We need a duct for a boat propeller that also keeps hands away from it. Measure from the outlet plane, forward positive, in mm.

The propeller is 108 across, with its blades between 24 and 48, but no further forward than 44 at their tips. Ahead of it, on the axis, is a motor up to 62 across from 91 to 208, then an 80 flange. All water must come in from the sides, because a solid metal ring closes the front: 131.6 across, from 214.4 to 227.4, with six M5 threads in its rim at 220.5, 60° apart. Beyond it the hull starts at 126 across at 229 and widens at 45°.

A separate grating fills the outlet from 0 to 12. It is 112.7 across, with four arms 3.6 thick, 90° apart, that reach 118.6. It is pushed in from behind and welded by ultrasound.

The propeller gives 190 N, so leave at least twice the duct's area for the intake. Openings follow ISO 13857: 8 wide at most, 20 or more from the blades. Salt water, sun, knocks. 1,000 a year.

A thousand a year of a shape with thirty openings justifies a moulding tool. Glass-filled nylon gives stiff bars at a 3.5 mm wall.

The bore only ever widens forward, from 112.6 mm at the outlet to over 132 mm at the collar, so one long core forms it. At the blades it leaves about 2.7 mm round the tips. The collar slips over the metal ring and takes six M5 screws.

The intake is thirty slots, 125 mm long. Four slides form them, seven or eight each, so the slots in one group are parallel and come out about 7 mm wide, under the 8 mm limit. They start at 64, which is 20 mm ahead of the blade tips. Together they open about 250 cm², against 100 cm² in the duct. The bars between them are 4 to 7 mm wide, but where two groups meet they narrow to about 2 mm at the bore. Four of the collar's six screws point 30° away from the pull of their slide. Holes that point the same way would lock the slide, and would have to be drilled in a jig after moulding. So each hole runs along its slide's pull instead, and the slides form all six. These four are about 6.7 mm wide, against 5.6 mm for the other two, so that their screws still go in square through the 3.7 mm wall. A 9.5 mm button head keeps nearly two thirds of its seat there, and the two narrower holes set the guard's place.

Four notches in the outlet rim, 4.3 mm wide and 12 mm deep, take the grating's arms and stop it turning. They are open to the rear, so the weld alone holds it against the jet.

CAD program (build123d, mm):

```python
"""Guard."""

import math
from build123d import *

LEG_END = 229
GASKET_FITTED = 1.6
CLEARANCE_HOLE = {2.5: 2.9, 3: 3.4, 4: 4.5, 5: 5.5}  # ISO 273, medium
DUCT_D, DUCT_END, DUCT_DRAFT, GUARD_WALL = 119.6, 62, 0.6, 3.5
CONE_D, CONE_END, COLLAR_D, COLLAR_BORE, COLLAR_END, COLLAR_BLEND = 133.4, 207, 139.4, 132, 232, 10
GUARD_SLOTS, GUARD_SLIDES, SLOT_WIDTH, SLOT_FROM, SLOT_TO = 30, 4, 6, 64, 189
GUARD_SCREWS, GUARD_SCREW_Z = 6, 220.5
VANES = 4
VANE_LENGTH = 12
NOTCH_WIDTH = 4
BULKHEAD_THICK = 13
BULKHEAD_FRONT = LEG_END - GASKET_FITTED
BULKHEAD_BACK = BULKHEAD_FRONT - BULKHEAD_THICK


def turned(profile):
    """A solid of revolution about z from (radius, z) corners; a third value rounds its corner."""
    with BuildPart() as part:
        with BuildSketch(Plane.XZ) as side:
            Polygon(*(corner[:2] for corner in profile), align=None)
            for r, z, blend in (corner for corner in profile if len(corner) == 3):
                fillet(side.vertices().sort_by_distance((r, z))[0], blend)
        revolve(axis=Axis.Z)
    return part.part


def drafted(width, length, corner, z0, z1, draft):
    """A block with round corners that has these sizes at z0, and narrows toward z1."""
    with BuildPart() as part:
        with BuildSketch(Plane.XY.offset(z0) if z1 > z0 else Plane((0, 0, z0), (1, 0, 0), (0, 0, -1))):
            if width == length == 2 * corner:
                Circle(corner)
            else:
                RectangleRounded(width, length, corner)
        extrude(amount=abs(z1 - z0), taper=draft)
    return part.part


def slope(angle):
    return math.tan(math.radians(angle))


def radial(count, diameter, z):
    """Places round the shaft whose z axes point outward."""
    return [Rot(0, 0, 360 * k / count) * Pos(diameter / 2, 0, z) * Rot(0, 90, 0) for k in range(count)]


def duct_radius(z):
    return DUCT_D / 2 + z * slope(DUCT_DRAFT)


def cone_radius(z):
    return duct_radius(DUCT_END) + (CONE_D / 2 - duct_radius(DUCT_END)) * (z - DUCT_END) / (CONE_END - DUCT_END)


def guard_form(inset, collar):
    """Duct, cone and collar as a full solid."""
    rear, front = ((cone_radius(z) - inset, z) for z in (DUCT_END, CONE_END))
    with BuildPart() as form:
        add(turned([(0, 0), (DUCT_D / 2 - inset, 0), rear, (0, DUCT_END)]))
        add(turned([(0, DUCT_END), rear, front, (0, CONE_END)]).transform_geometry(Matrix()))
        add(turned([(0, CONE_END), front, *collar, (0, COLLAR_END)]))
    return form.part


def guard_outside():
    return guard_form(0, [(COLLAR_D / 2, BULKHEAD_BACK - 0.5, COLLAR_BLEND), (COLLAR_D / 2, COLLAR_END - 3, COLLAR_BLEND), (COLLAR_D / 2 - 1, COLLAR_END)])


def guard_inside():
    mouth = COLLAR_BORE / 2 + (COLLAR_END - 1 - BULKHEAD_BACK) * slope(DUCT_DRAFT)
    return guard_form(GUARD_WALL, [(COLLAR_BORE / 2 - 1.2, BULKHEAD_BACK), (COLLAR_BORE / 2, BULKHEAD_BACK), (mouth, COLLAR_END - 1), (mouth + 0.6, COLLAR_END)])


def guard_slots(slide, width=SLOT_WIDTH):
    """The intake slots that the slide at this angle forms, drawn along +x."""
    turns, slots = [(270 + 360 * k / GUARD_SLOTS - slide) % 360 - 180 for k in range(GUARD_SLOTS)], []
    for turn in (math.radians(turn) for turn in turns if abs(turn) < 180 / GUARD_SLIDES):
        ends = [Vector(math.cos(turn), math.sin(turn)) * (cone_radius(z) - GUARD_WALL / 2) + Vector(0, 0, z) for z in (SLOT_FROM, SLOT_TO)]
        with BuildPart() as slot:
            with BuildSketch(Plane((ends[0] + ends[1]) / 2 + Vector(8, 0, 0), (0, ends[1].Y - ends[0].Y, SLOT_TO - SLOT_FROM), (-1, 0, 0))):
                SlotOverall(SLOT_TO - SLOT_FROM, width * math.cos(turn) + 1)
            extrude(amount=18, taper=1)
        slots.append(slot.part)
    return slots


def guard_notches():
    """Notches in the outlet's rim for the arms of the grating."""
    notch = Pos(DUCT_D / 2, 0) * drafted(14, NOTCH_WIDTH + 0.3, 0.5, -1, VANE_LENGTH, DUCT_DRAFT)
    return [Rot(0, 0, 360 * k / VANES) * notch for k in range(VANES)]


def guard_screw_holes():
    """The collar's screw holes, each along the pull of its slide, and so wide that a screw off that pull still goes in square."""
    holes, wall, sector = [], (COLLAR_D - COLLAR_BORE) / 2, 360 / GUARD_SLIDES
    for k, place in enumerate(radial(GUARD_SCREWS, COLLAR_D - wall, GUARD_SCREW_Z)):
        lean = (360 * k / GUARD_SCREWS + sector / 2) % sector - sector / 2  # from the slide's pull to the screw
        width = CLEARANCE_HOLE[5] * math.cos(math.radians(lean)) + wall * abs(math.sin(math.radians(lean)))
        holes.append(place * Rot(lean, 0, 0) * drafted(width, width, width / 2, -5, 5, -DUCT_DRAFT))
    return holes


slots = [Rot(0, 0, slide) * slot for slide in range(0, 360, 360 // GUARD_SLIDES) for slot in guard_slots(slide)]
with BuildPart() as guard:
    add(guard_outside())
    add(guard_inside(), mode=Mode.SUBTRACT)
    add(slots + guard_notches() + guard_screw_holes(), mode=Mode.SUBTRACT)

result = guard.part
```
